The two rear suspension struts of a robotic lawn mower push up under its tail. The plastic lid of the chassis cannot take them at their own width, so one part must carry both upper eyes and pass their load to the lid. Datum in mm: x forward from the rear axle, y left from the middle, z up from the ground.

- Strut eyes: 12 wide along x, radius 10, on 8 mm pins at (-46, ±106, 214). They turn by less than 1 degree each way.
- Each strut widens to its spring seat from 21 mm below the pin.
- Lid: flat top at z 232, out to y ±71; four 4.2 mm screws at (-46, ±18) and (-46, ±55).
- Body shell: two bosses at (-24, ±86), with 3.5 mm screws from below. They are meant to end at z 236, but the shell's hem cuts them on a slope, from z 236 in front to z 239 behind.
- Keep under z 260.
- Load: 500 N up at either eye.
- Damp, under the skin; 30,000 a year.

The eyes hang 51 mm outside the last lid screws, so this is a beam with two overhangs. I die cast it in A380, drill and ream the pin holes, and powder coat it with those holes plugged, since the coat would close them on their pins.

Two upright rails, about 5 mm thick and 15 mm high, run the full width. Past the lid they drop on both sides of each eye and become its ears. Draft leaves about 13 mm between them at the pin, for an eye of 12 mm. A 4 mm foot plate joins the rails over the lid, with cross ribs between them.

The weakest section is at the outer screws, where the hole cuts the plate. There 500 N x 51 mm = 25.5 N m gives about 57 MPa, roughly a third of the alloy's yield strength.

A ribbed web ties the rails together above each eye. Two 4 mm tabs reach forward to take the shell's bosses at z 236. Cut on the hem's slope, each boss would touch its tab only at the front edge and stand 2 mm clear of it at the screw. Tabs sloped to match would push the shell forward as the screws draw up, so I keep them flat and ask the shell's designer to run both bosses on below the hem to a flat end at z 236: 2 mm more at the screw and 3 mm behind. The tabs seat the shell only with that change. The ears end about 11 mm below the pin, clear of the spring seat.

CAD program (CadQuery, mm):

```python
"""Strut bridge."""

import math
import cadquery as cq


def pairs(*spots):
    return [(p[0], s * p[1]) for p in spots for s in (1, -1)]


def slope(degrees):
    return math.tan(math.radians(degrees))


CLEAR = {2.9: 3.2, 3.5: 3.9, 4.2: 4.6}
DRAFT = 1
PIN_D = 8
EAR_T = 5
STRUT_X = -46
STRUT_TOP = (106, 214)
EYE_GAP = 12.6
WALL = 3
LID_TOP = 232
TAIL_SCREWS = pairs((-24, 86))
BRIDGE_SCREWS, BRIDGE_T = pairs((STRUT_X, 18), (STRUT_X, 55)), 4

(y, z), top, inner = STRUT_TOP, LID_TOP + 15, EYE_GAP / 2


def across(points, half):
    """The outline (y, z) extruded to both sides of the strut's middle plane."""
    return cq.Workplane("YZ", origin=(STRUT_X, 0, 0)).polyline(points).close().extrude(half, both=True)


def rib(v, half, root, tip, t, draft):
    """An upright rib across the bridge at y = v, t thick at its tip."""
    a, b = t / 2 + (tip - root) * slope(draft), t / 2
    return across([(v - a, root), (v + a, root), (v + b, tip), (v - b, tip)], half)


# side outline: y, z, corner radius
side = [(90, top, 8), (y + 14, z + 3, 10), (y + 4, z - 13, 10), (y - 11, z - 7, 8), (74, LID_TOP, 3)]
side += [(-p[0], *p[1:]) for p in side[::-1]]
profile = across([p[:2] for p in side], 20)
for v, w, r in side:
    profile = profile.edges(cq.selectors.NearestToPointSelector((STRUT_X, v, w))).fillet(r)

# two rails, drafted up and down from the parting at LID_TOP
bridge = cq.Workplane("XY")
low = z - 14
near, far = inner - 0.12, inner + EAR_T + 0.35
down, up = (LID_TOP - low) * slope(DRAFT), (top - LID_TOP) * slope(DRAFT)
for s in (1, -1):
    section = [(near + down, low), (far - down, low), (far, LID_TOP),
               (far - up, top), (near + up, top), (near, LID_TOP)]
    rail = (
        cq.Workplane("XZ")
        .polyline([(STRUT_X + s * u, w) for u, w in section])
        .close()
        .extrude(125, both=True)
        .intersect(profile)
    )
    bridge = bridge.add(rail) if s == 1 else bridge.union(rail)

# deck and its ribs
d = BRIDGE_T * slope(3)
bridge = bridge.union(across([(-71, LID_TOP), (71, LID_TOP), (71 - d, LID_TOP + BRIDGE_T), (-71 + d, LID_TOP + BRIDGE_T)], inner + 2))
for v in (-70, -36, 0, 36, 70):
    bridge = bridge.union(rib(v, inner + 2, LID_TOP, top - 1, 2.2, 2.5))

# web, ribbed, over the eye; its ribs stay 0.8 below the edge of the rails
d = WALL * slope(3)
web = across([(82, LID_TOP), (y - 2, LID_TOP), (y - 2 - d, LID_TOP - WALL), (82 + d, LID_TOP - WALL)], inner + 2)
edge_z = top - 0.8
edge_sum = 90 + top - 0.8 * math.sqrt(2)  # y + z along the sloping edge
below_edge = across(
    [(80, LID_TOP - WALL), (80, edge_z), (edge_sum - edge_z, edge_z), (edge_sum - LID_TOP + WALL, LID_TOP - WALL)], 20
).edges(cq.selectors.NearestToPointSelector((STRUT_X, edge_sum - edge_z, edge_z))).fillet(8 - 0.8)
for v in (y - 17, y - 12.8, y - 8.6, y - 4.4):
    web = web.union(rib(v, inner + 1, LID_TOP, top, 1.3, 1.5).intersect(below_edge))

# lugs for the tail screws
x0, x1 = STRUT_X + inner + 2, TAIL_SCREWS[0][0] + 6
lug = (
    cq.Workplane("XY", origin=((x0 + x1) / 2, 86, LID_TOP))
    .placeSketch(cq.Sketch().rect(x1 - x0, 12).vertices().fillet(2))
    .extrude(BRIDGE_T, taper=3)
)
for shape in (web, lug):
    bridge = bridge.union(shape).union(shape.mirror("XZ"))

# machining: screw holes and the pin bores
deck = cq.Workplane("XY", origin=(0, 0, LID_TOP))
bridge_bores = deck.pushPoints(BRIDGE_SCREWS).circle(CLEAR[4.2] / 2).extrude(BRIDGE_T)
tail_bores = deck.pushPoints(TAIL_SCREWS).circle(CLEAR[3.5] / 2).extrude(BRIDGE_T)
pins = (
    cq.Workplane("YZ", origin=(STRUT_X, 0, 0))
    .pushPoints([(y, z), (-y, z)])
    .circle(PIN_D / 2)
    .extrude(15, both=True)
)

result = bridge.cut(bridge_bores).cut(tail_bores).cut(pins)
```
